Please design the seal between the two plastic halves of an outdoor electrical housing.

It lies in a groove in the rear half, 3.5 mm wide. The front half's tongue, 1.8 mm wide, comes down on it and stops 2.1 mm above the groove's floor; eight screws close the joint on hard stops. The groove's centre line is a rounded rectangle of tangent arcs about the housing's centre: 193.8 mm wide, 323.8 mm high, corners R46.9, long sides bowed at R1426.9, ends at R1496.9.

The joint must keep out splashed water and dust (IP54) from −25 to +45 °C outside and up to 64 °C inside. It is opened for service now and then and must seal again. Squeeze should stay between 20 and 30%. Quantity: 20,000 a year.

A joint that is opened and closed again, hot and cold, wants a rubber with little permanent set: silicone.

The section is a plain round, 2.8 mm across. In the 2.1 mm gap it is squeezed by 0.7 mm, 25%, in the middle of the range. The gap may then vary by 0.14 mm either way before the squeeze leaves 20 to 30%.

Rubber changes shape but not volume, so the groove must have room. The cord's area is 6.2 mm² and the closed space 3.5 × 2.1 = 7.4 mm²; it fills 84%.

It is compression moulded as a closed loop in the groove's own shape. A cut length of cord would have a butt joint, the likeliest place for a leak, and would have to be coaxed round the corners. The mould's flash is put at the sides of the section, away from the top and bottom bands that seal.

The part in OpenSCAD (millimetres):

```openscad
// Shell seal.

$fn = 96;

BODY = [100, 165, 1430, 1500, 50];  // half width, half height, side, end and corner radii
FOOT = 4;
TONGUE = 1.8;
SEAL_D = 2.8;
SEAL_INSET = FOOT - TONGUE / 2;
ARC_STEPS = 48;

// Eight tangent arcs: bowed sides, bowed ends and round corners.
// Each arc is [centre, radius, start angle, end angle], counterclockwise.
function outline(sizes, inset = 0) =
    let (
        w = sizes[0] - inset,
        h = sizes[1] - inset,
        side = sizes[2] - inset,
        end = sizes[3] - inset,
        corner = sizes[4] - inset,
        a = [w - side, 0],
        b = [0, h - end],
        ra = side - corner,
        rb = end - corner,
        span = norm(b - a),
        way = (b - a) / span,
        along = (ra * ra - rb * rb + span * span) / (2 * span),
        c = a + way * along + [-way.y, way.x] * sqrt(ra * ra - along * along),
        p = atan2(c.y - a.y, c.x - a.x),
        q = atan2(c.y - b.y, c.x - b.x)
    )
    [
        [a, side, -p, p],
        [c, corner, p, q],
        [b, end, q, 180 - q],
        [[-c.x, c.y], corner, 180 - q, 180 - p],
        [-a, side, 180 - p, 180 + p],
        [-c, corner, 180 + p, 180 + q],
        [-b, end, 180 + q, 360 - q],
        [[c.x, -c.y], corner, 360 - q, 360 - p]
    ];

// Round cord of diameter d along a closed loop of arcs.
module cord(path, d) {
    rings = len(path) * ARC_STEPS;
    points = [
        for (arc = path, i = [0 : ARC_STEPS - 1])
            let (t = arc[2] + (arc[3] - arc[2]) * i / ARC_STEPS)
            for (j = [0 : $fn - 1])
                let (
                    u = 360 * j / $fn,
                    r = arc[1] + d / 2 * cos(u)
                )
                [arc[0].x + r * cos(t), arc[0].y + r * sin(t), d / 2 * sin(u)]
    ];
    faces = [
        for (i = [0 : rings - 1], j = [0 : $fn - 1])
            let (
                i2 = (i + 1) % rings,
                j2 = (j + 1) % $fn
            )
            [i * $fn + j, i * $fn + j2, i2 * $fn + j2, i2 * $fn + j]
    ];
    polyhedron(points = points, faces = faces, convexity = 4);
}

cord(outline(BODY, SEAL_INSET), SEAL_D);
```
